Cover for the back of a robotic middle finger's first link. It hides the knuckle joint from behind.

- Datum: the knuckle pin; z toward the fingertip, y toward the back of the hand.
- First link: about 18 mm across, rounded. It offers a flat at y 9.3, 9 mm wide, from z 14 to 28.
- Palm: its edge lies at z −9.3 with the finger straight. The finger bends 85° toward the palm.
- Next joint: pin at z 42; the next link's shoulder needs the last 8.8 mm before it free.
- Neighbouring fingers: centre lines 27 and 31 mm away at the knuckle.
- No working load, only knocks; never removed in service.
- One a hand, 20 hands a year.

To hide the knuckle, the cover has to reach back past the pin. It starts at z −8.3, 1 mm from the palm's edge. When the finger bends, this end lifts away from the palm, so 1 mm is enough. It ends at z 33.2, just where the next joint needs its room, and is 41.5 mm long.

I make it as half a tapering, rounded body: about 19 mm wide and 5.5 mm high over the knuckle, a little wider than the finger so that the joint is covered from behind, and 7 mm wide and 1.4 mm high at the far end, where it runs out into the finger.

The underside is one plane. It glues to the link's flat and is also the face that it prints on, so it needs no support. ABS bonds to the ABS finger with acetone, and 0.15 mm layers keep the shallow slope smooth. With no load to carry, it has no screws or ribs.

CAD program (CadQuery, mm):

```python
"""Middle shield. x and z are measured from the knuckle pin, y from the link's flat, 9.3 behind the pin."""

import cadquery as cq

RUN = 0.3  # clearance at a joint, beyond half the finger's thickness
MIDDLE = {"size": 18, "taper": 1, "links": (42, 27, 33)}
FINGER_FULL = 2.5  # 2 is an ellipse, 4 nearly square
SHIELD_ROWS = ((0, 0.52, 5.5), (0.3, 0.53, 5.2), (0.6, 0.5, 4), (0.85, 0.4, 2.6), (1, 0.2, 1.4))  # along, half width, height


def oval(z, x0, x1, y0, y1, full):
    """Four quarter curves; full is 2 for an ellipse, and more toward a square."""
    handle, middle = (8 * 2 ** (-1 / full) - 4) / 3, cq.Vector((x0 + x1) / 2, (y0 + y1) / 2, z)
    across, deep = cq.Vector((x1 - x0) / 2, 0, 0), cq.Vector(0, (y1 - y0) / 2, 0)
    spokes = [across, deep, across * -1, deep * -1, across]
    return cq.Wire.assembleEdges(
        [
            cq.Edge.makeBezier([middle + a, middle + a + b * handle, middle + b + a * handle, middle + b])
            for a, b in zip(spokes, spokes[1:])
        ]
    )


def body(rows, full, ruled=False):
    """A smooth solid along z through rows of z, x0, x1, y0, y1."""
    return cq.Solid.makeLoft([oval(*row, full) for row in rows], ruled)


def girth(digit, joint):
    return digit["size"] - digit["taper"] * joint


def shoulder(digit, joint):
    return girth(digit, joint) / 2 + RUN


digit = MIDDLE

start, end = 1 - shoulder(digit, 0), digit["links"][0] - shoulder(digit, 1)
rows = [(start + (end - start) * t, -w * digit["size"], w * digit["size"], 1 - h, h) for t, w, h in SHIELD_ROWS]
front = cq.Workplane("XY").box(100, 50, 200, centered=(True, False, True))

result = cq.Workplane(obj=body(rows, FINGER_FULL)).intersect(front)
```
